- A folding carrying handle. Two work as a pair on top of a rack and are gripped together in one gloved hand.
- Datum: the axis of its rod, 3.2 in diameter.
- The rods are parallel, 40 apart. The handles fold away from each other and lift past upright until they meet.
- Each lies in a channel 101 wide between its rims. The floor is 6 below the axis, the rack's top 5 above it. The channel runs 112 outwards from the rod.
- Folded, nothing may stand above the rack's top.
- Load: 150 N per handle, pulled straight away from its rod.
- Clean room; washed, dried at up to 70 °C; must not hold static charge.
- 6,000 a year.

At 6,000 a year a mould pays, provided both sides use the same piece. This U works either face up. I choose static-dissipative polycarbonate, which stays stiff at 70 °C.

It is 94 mm wide, leaving 7 mm of play between the rims, with 78 mm between the legs for fingers. The grip's inner edge is about 45 mm from the rod at mid-width. The grip slants by 4.5°.

A thickness of 8 mm fits the channel: the eye's square corner swings 5.7 mm from the axis, inside the 6 mm to the floor. Bores of 3.5 mm turn freely on the rod.

Both faces are cored to a middle web, with walls, ribs and web all about 1.6 mm, so it cools evenly. The mould parts at that web, with 1° of draft and a side core through each eye. With 150 N spread along the grip, bending gives about 21 MPa.

CAD program (build123d, mm):

```python
"""Handle. It turns about the y axis. Both faces are cored out to a middle web; the eyes are rounded on one side."""

from math import radians, tan
from build123d import *

HANDLE_W, HANDLE_T, REACH, SLANT = 94, 8, 54, 4.5
LEG_W, GRIP_W, OUTER_R, INNER_R = 8, 8.5, 10, 3
EYE, EYE_R, EYE_BORE = 4, 3.5, 3.5
WALL, DRAFT, POCKET_R, WEB_R = 1.6, 1, 0.6, 0.4
LEG_RIB_X, GRIP_RIB_Y = 30, 15


def handle_outline(inset=0):
    """The handle's U with its slanting grip, drawn in by inset all round."""
    slope = tan(radians(SLANT))
    outside = (HANDLE_W / 2 - inset, REACH - inset, OUTER_R - inset, Mode.ADD)
    inside = (HANDLE_W / 2 - LEG_W + inset, REACH - GRIP_W + inset, INNER_R + inset, Mode.SUBTRACT)
    with BuildSketch() as outline:
        for half, reach, radius, mode in (outside, inside):
            corners = (reach + half * slope, -half), (reach - half * slope, half)
            Polygon((inset - EYE, -half), *corners, (inset - EYE, half), align=None, mode=mode)
            fillet([outline.vertices().sort_by_distance(corner)[0] for corner in corners], radius)
    return outline.sketch


def handle_pockets(closed_eyes):
    """The five pockets of one face, between the ribs, from z = 0 upward."""
    with BuildPart() as pockets:
        with BuildSketch() as plan:
            add(handle_outline(WALL))
            with Locations((LEG_RIB_X, 0)):
                Rectangle(WALL, HANDLE_W, mode=Mode.SUBTRACT)
            with Locations((REACH, -GRIP_RIB_Y), (REACH, GRIP_RIB_Y)):
                Rectangle(REACH, WALL, mode=Mode.SUBTRACT)
            if closed_eyes:
                with Locations((EYE_BORE / 2 - EYE, 0)):
                    Rectangle(2 * EYE, HANDLE_W, mode=Mode.SUBTRACT)
            fillet(plan.edges().filter_by(GeomType.LINE).filter_by(lambda e: e.length < LEG_W).vertices(), POCKET_R)
        extrude(amount=(HANDLE_T - WALL) / 2, taper=DRAFT)
        fillet(pockets.edges().group_by(Axis.Z)[-1], WEB_R)
    return pockets.part


with BuildPart() as handle:
    extrude(handle_outline(), HANDLE_T / 2, both=True, taper=DRAFT)
    fillet(handle.edges().group_by(Axis.Z)[0].group_by(Axis.X)[0], EYE_R)
    with Locations((0, 0, -HANDLE_T / 2)):
        add(handle_pockets(closed_eyes=True), mode=Mode.SUBTRACT)
    with Locations((0, 0, HANDLE_T / 2)):
        add(handle_pockets(closed_eyes=False).mirror(Plane.XY), mode=Mode.SUBTRACT)
    with Locations([(0, s * (HANDLE_W - LEG_W) / 2, 0) for s in (-1, 1)]):
        Cylinder(EYE_BORE / 2 + WALL, LEG_W - WALL, rotation=(90, 0, 0))
    with Locations(Plane.XZ):
        Hole(EYE_BORE / 2)

result = handle.part
```
